On a mobile belt conveyor, each carrying roller hangs between two brackets that stand on the boom's side channels. Design that bracket; 10,200 are needed a year. Take the channel's inner top edge as datum: its flat top runs 40 mm outward from there. The roller's fixed 20 mm shaft lies 148 mm above it. The shaft's last 10 mm, from 12 to 2 mm inboard of the edge, has two upright flats 14 mm apart, and the bracket must stop it from turning and from sliding endways. The 76 mm roller shell ends 14 mm inboard. The shaft must lift out upward. Each bracket bears 150 N, with knocks from sacks, outdoors in dust and rain.

The shaft ends inboard of the channel, so a straight upright would miss it. The bracket rises straight for 80 mm, then curves inward on a 220 mm radius through 18.5°, which brings its wall between the shaft's shoulder and tip and still clear of the turning shell.

At 10,200 a year a press tool pays, so I blank, form and trim it from 3 mm DC01, which bends easily. A channel section 45 mm wide gives stiffness from thin strip. Its flanges are 33 mm deep at the foot, where bending is greatest and where they leave 7 mm of the channel's top for the weld, and taper to about 13 mm at the top.

An open slot 14.5 mm wide takes the flats with 0.5 mm play. Its floor lies 137.9 mm up, just under the shaft, so the roller drops in without fasteners.

CAD program (CadQuery, mm):

```python
"""Idler bracket."""

import cadquery as cq

CHORD_H = 80
RAIL_Z = 290
IDLER_D = 76
IDLER_Z = 228
FLATS = 14
BRACKET_W = 45
BRACKET_T = 3
BRACKET_FLANGE = 33
BRACKET_STRAIGHT, BRACKET_R, BRACKET_ARC, BRACKET_PLAY = 80, 220, 18.5, 0.1
BRACKET_EDGE = ((BRACKET_FLANGE, 0), (19, 90), (-11, 186))
B6204 = (20, 47, 14)


def bent_channel_section(z, width, flange, wall):
    """The back lies on x = 0 and the flanges point to +x."""
    y = width / 2
    return (
        cq.Workplane("XY", origin=(0, 0, z))
        .moveTo(flange, -y)
        .lineTo(2 * wall, -y)
        .tangentArcPoint((0, -y + 2 * wall), relative=False)
        .lineTo(0, y - 2 * wall)
        .tangentArcPoint((2 * wall, y), relative=False)
        .lineTo(flange, y)
        .lineTo(flange, y - wall)
        .lineTo(2 * wall, y - wall)
        .tangentArcPoint((wall, y - 2 * wall), relative=False)
        .lineTo(wall, -y + 2 * wall)
        .tangentArcPoint((2 * wall, -y + wall), relative=False)
        .lineTo(flange, -y + wall)
        .close()
    )


straight = bent_channel_section(0, BRACKET_W, BRACKET_FLANGE + 2, BRACKET_T).extrude(BRACKET_STRAIGHT)
bend = bent_channel_section(BRACKET_STRAIGHT, BRACKET_W, BRACKET_FLANGE + 2, BRACKET_T).revolve(
    BRACKET_ARC, (-BRACKET_R, 0, 0), (-BRACKET_R, -1, 0)
)

# the flanges taper to the top
taper = (
    cq.Workplane("XZ")
    .moveTo(*BRACKET_EDGE[0])
    .threePointArc(BRACKET_EDGE[1], BRACKET_EDGE[2])
    .lineTo(2 * BRACKET_FLANGE, RAIL_Z)
    .lineTo(2 * BRACKET_FLANGE, 0)
    .close()
    .extrude(BRACKET_W, both=True)
)

# takes the shaft's flats
slot = cq.Workplane("XY", origin=(0, 0, IDLER_Z - B6204[0] / 2 - CHORD_H - BRACKET_PLAY)).box(
    2 * BRACKET_FLANGE, FLATS + 0.5, IDLER_D, centered=(True, True, False)
)

result = straight.union(bend).cut(taper).cut(slot)
```
